Dust and small chips fall on a slider that runs along a covered guide base, and a shield has to keep them out of the open channel in its middle. From the slider's centre and the base's flat top, the slider's two wings reach 58.95 mm to each side, 65 mm fore and aft, and 15.5 mm up. Two mounting pads, 46 to 60 mm out and 90 mm long, rise to 21 mm and carry a plate across the full width, so the shield must stay below that. The wings' flanks have M3 threads 59 mm fore and aft of the centre, 8 mm up. In a hard stop a clamp bar, 4 mm high, comes within 74 mm of the centre. The shield carries no load beyond a hand's touch; 120 a year.

With no load to carry, 1 mm stainless 304 is enough, and it keeps its polish without paint. At 120 a year it is laser cut and folded, with no tool of its own.

The hood is a shallow lid, 120 × 160 mm outside, with its top 18 mm above the base, so it clears the wings by 1.5 mm and stays 3 mm under the plate above. Its sides come down to 1 mm over the base. Its ends stop at 5 mm, because in a hard stop one of them runs over the 4 mm clamp bar.

Two notches, 92 mm long, let the pads through with 1 mm all round. They leave short side walls at each corner, where the four M3 screws sit. The inside width is 118 mm, 0.05 mm a side over the wings, so the screws don't pull the walls in. The corners are cut back 2.5 mm, which keeps the folds from meeting.

The model, in build123d:

```python
"""Guide hood."""

from collections import namedtuple
from build123d import *

X, Y, Z = Vector(1, 0, 0), Vector(0, 1, 0), Vector(0, 0, 1)
CLEAR = {2.5: 2.9, 3: 3.4, 4: 4.5, 5: 5.5, 6: 6.6}
Module = namedtuple("Module", "name width height wall corner end slider hood blocks pad pad_hole pose ports top_port rails sensors sensor_z flag")
LEFT = Module("X", width=150, height=76, wall=3, corner=4, end=606, slider=166, hood=200, blocks=63, pad=70, pad_hole=63, pose=312,
              ports=((50, 6), (66, 6)), top_port=66, rails=(161, 390, 512), sensors=(159, 366, 495), sensor_z=-20, flag=24)
RIGHT = Module("Guide", width=120, height=66, wall=2, corner=2, end=580, slider=130, hood=160, blocks=38, pad=60, pad_hole=54, pose=312,
               ports=((24, 12),), top_port=56, rails=(), sensors=(), sensor_z=0, flag=0)
BEAM = Module("Y", width=120, height=76, wall=2, corner=2, end=782, slider=166, hood=200, blocks=63, pad=60, pad_hole=54, pose=406,
              ports=((24, 6),), top_port=56, rails=(154, 572), sensors=(137, 576, 608), sensor_z=-11, flag=-18)
LIP_X = 46
CLAMP_T = 4
GAP = 1  # between a wide slider and its covers
PAD_L = 90
HOOD_TOP = 18
HOOD_T = 1
HOOD_END_Z = CLAMP_T + GAP  # its ends pass over the clamp bars
HOOD_SCREW_Y, HOOD_SCREW_Z = {LEFT: 77, RIGHT: 59, BEAM: 69}, 8  # the beam's stand clear of the holes through its wings


def at(point, z_dir=Z, x_dir=None):
    """The place whose z axis points along z_dir."""
    return Plane(point, x_dir or (Y if abs(Vector(z_dir).X) > 0.9 else X), z_dir).location


def both(x):
    return (-x, x)


def patch(xs, ys, radius=0, mode=Mode.ADD):
    """A rectangle between two values on each axis of the sketch."""
    width, height = abs(xs[1] - xs[0]), abs(ys[1] - ys[0])
    with Locations((sum(xs) / 2, sum(ys) / 2)):
        RectangleRounded(width, height, radius, mode=mode) if radius else Rectangle(width, height, mode=mode)


def outline(points, mode=Mode.ADD):
    """A polygon through the points, whichever way round they run."""
    area = sum(a[0] * b[1] - b[0] * a[1] for a, b in zip(points, [*points[1:], points[0]]))
    Polygon(*(points if area > 0 else points[::-1]), align=None, mode=mode)


def drilled(d, depth, normal, points):
    with Locations(*(at(p, normal) for p in points)):
        Hole(d / 2, depth)


def folded(plane, points, t):
    """The section of a sheet with square bends of inner radius t. The points follow one face; the metal lies on their left."""
    face = [Vector(p) for p in points]
    lefts = [Z.cross((b - a).normalized()) * t for a, b in zip(face, face[1:])]
    back = [p + a + b for p, a, b in zip(face, [Vector(), *lefts], [*lefts, Vector()])]
    with BuildSketch(plane, mode=Mode.PRIVATE) as section:
        outline([(p.X, p.Y) for p in face + back[::-1]])
        for k in range(1, len(face) - 1):
            inner, outer = (back[k], face[k]) if lefts[k - 1].cross(lefts[k]).Z > 0 else (face[k], back[k])
            fillet(section.vertices().sort_by_distance(inner)[0], t)
            fillet(section.vertices().sort_by_distance(outer)[0], 2 * t)
    return section.sketch


def folded_lid(half_w, half_l, top, sides, ends):
    """A sheet with its sides and ends turned down to those heights, and its corners relieved."""
    relief = 2.5 * HOOD_T
    with BuildPart(mode=Mode.PRIVATE) as lid:
        for plane, a, b, bottom in ((Plane.XZ, half_w, half_l, sides), (Plane.YZ, half_l, half_w, ends)):
            extrude(folded(plane, [(a, bottom), (a, top), (-a, top), (-a, bottom)], HOOD_T), b - relief, both=True)
    return lid.part


def hood(half_w, half_l, top, end_z, pad_x, pad_l, screw_y, screw_z):
    """The slider's dust shield, notched for the pads."""
    with BuildPart() as part:
        add(folded_lid(half_w, half_l, top, GAP, end_z))
        with BuildSketch():
            for s in both(1):
                patch((s * (pad_x - GAP), s * (half_w + 5)), both(pad_l / 2 + GAP), 1)
        extrude(amount=top, mode=Mode.SUBTRACT)
        drilled(CLEAR[3], HOOD_T, X, [(x, y, screw_z) for x in both(half_w) for y in both(screw_y)])
    return part.part


m = RIGHT

result = hood(m.pad, m.hood / 2, HOOD_TOP, HOOD_END_Z, LIP_X, PAD_L, HOOD_SCREW_Y[m], HOOD_SCREW_Z)
```
